This part closes the top of a scrubber robot's frame and carries what sits there. Datum: centreline x 0 (left positive), mid-length y 0 (rear positive), in mm.

- It rests on two wall flanges at one height. Their M4 threads: y −157 at x ±20, ±60, ±115, ±175; y 279 at x ±60.
- A tank hatch, 136 × 218 with 50 mm corners, lifts out at (−95, −30).
- A vacuum unit of about 2.5 kg hangs below on M4 screws at x 80, 120, 160, y −49.
- On top: a console, M4 at x ±95, y 165 and 250; two lid hinges, M4 at x ±128, y 140 and 152.
- The feet of the sensor head and the lidar, 3 thick, lie on its front edge as far back as y −147. The wall screws at x ±20, ±60 and ±115 hold them too.
- A switch body 20 × 38 passes at (0, 205); cable bushes of 40 at (60, 95) and 18 at (−62, 256).
- Handle legs fill x ±158 to ±188, y 286 to 296.
- Side covers begin at x ±212.
- 2,000 a year; damp air.

Everything this part carries is light and screwed on with M4, so thread depth sets the thickness. In 4 mm S235 an M4 thread has nearly six turns, and no nuts are needed under the console and hinges.

It stays flat. The two walls already have flanges to support it, and a flat plate needs no press time. It measures 400 × 474 mm.

The hatch opening is 144 × 226 mm, 4 mm clear all round, so the hatch comes up without catching. The switch gets 40 × 70 mm. At the rear the plate narrows to 280 mm beyond y 280, which leaves 6 mm to the handle legs.

Holes for screws that go on into the walls, or down to the vacuum unit, are clear; those for console and hinges are tapped. Powder coating keeps the damp off. The eight tapped holes are plugged for it, as powder would clog an M4 thread.

The edges of the plate and of its hatch and switch openings are broken by 0.5 mm before coating. Left sharp, the hatch opening would cut a hand that reaches in, and the coat would thin there and let rust start. The round holes are only deburred. Screws and bushes fill them, and a bush's barb catches just 0.6 mm of the plate behind its hole, of which a 0.5 mm break would leave 0.1 mm.

The part in FreeCAD (millimetres):

```python
"""Top deck."""

import FreeCAD as App
import Part
from FreeCAD import Vector

LID_HINGE_X = 128
STOP_AT = (0, 205, 881)
PLATE = 4  # bulkheads and top deck, which are tapped M4
FRONT_WALL_Y = -178
REAR_WALL_Y = 300
BAY_BACK = REAR_WALL_Y - PLATE
TOP_Z = 836
CONSOLE_SCREWS = [(95, 165), (95, 250)]
TOP_SCREW_Y = (-157, 279)
HATCH_AT = (-95, -30)
HATCH_SIZE = (136, 218)
HATCH_R = 50
VACUUM_AT = (120, -25, 745)
GROMMETS = {"Large grommet": 40, "Small grommet": 18}  # hole; a USB plug passes the small one
DECK_HOLES = [("Large grommet", (60, 95)), ("Small grommet", (-62, 256))]
BOTH = (1, -1)
UP = Vector(0, 0, 1)


def paired(points):
    """Points and their mirror images across x = 0."""
    return [(s * x, y) for x, y in points for s in BOTH]


def upright(shape):
    """The vertical edges of a plate."""
    return [e for e in shape.Edges if e.BoundBox.ZLength > PLATE / 2]


def opening(at, width, length, radius):
    """A block with rounded corners, centred on a point of the deck."""
    corner = Vector(at[0] - width / 2, at[1] - length / 2, TOP_Z - 1)
    box = Part.makeBox(width, length, PLATE + 2, corner)
    return box.makeFillet(radius, upright(box))


def rod(at, d):
    """A cylinder right through the deck."""
    return Part.makeCylinder(d / 2, PLATE + 2, Vector(at[0], at[1], TOP_Z - 1), UP)


M4, M4_CLEAR = 4, 4.5


def clearance(*sets):
    return [rod(at, M4_CLEAR) for points in sets for at in points]


def tapped(*sets):
    """Threads right through a sheet."""
    return [rod(at, M4) for points in sets for at in points]


TOP_SCREWS = paired([(175, TOP_SCREW_Y[0]), (60, TOP_SCREW_Y[1])])
HEAD_SCREWS = paired([(x, TOP_SCREW_Y[0]) for x in (60, 115)])
SEAT_SCREWS = paired([(20, TOP_SCREW_Y[0])])
CONSOLE_FIXING = paired(CONSOLE_SCREWS)
HINGE_SCREWS = paired([(LID_HINGE_X, y) for y in (140, 152)])
VACUUM_HANGER_SCREWS = [(VACUUM_AT[0] + x, VACUUM_AT[1] - 24) for x in (-40, 0, 40)]

half = [(200, FRONT_WALL_Y), (200, 280), (140, 280), (140, BAY_BACK)]
corners = half + [(-x, y) for x, y in reversed(half)]
profile = Part.makePolygon([Vector(x, y, TOP_Z) for x, y in corners + corners[:1]])
deck = Part.Face(profile).extrude(UP * PLATE)
deck = deck.makeFillet(15, [e for e in upright(deck) if abs(e.CenterOfMass.x) > 199])
deck = deck.makeFillet(4, [e for e in upright(deck) if abs(e.CenterOfMass.x) < 141])

deck = deck.cut([
    opening(HATCH_AT, HATCH_SIZE[0] + 8, HATCH_SIZE[1] + 8, HATCH_R + 4),
    opening(STOP_AT, 40, 70, 8),
])

# for hands and for the powder; the round holes follow, as the bushes' barbs need their full edge
rims = [e for e in deck.Edges if abs(e.CenterOfMass.z - (TOP_Z + PLATE / 2)) > PLATE / 4]
deck = deck.makeChamfer(0.5, rims)

holes = [rod(at, GROMMETS[name]) for name, at in DECK_HOLES]
holes += clearance(TOP_SCREWS, HEAD_SCREWS, SEAT_SCREWS, VACUUM_HANGER_SCREWS)
holes += tapped(CONSOLE_FIXING, HINGE_SCREWS)

result = deck.cut(holes)
Part.show(result)
```
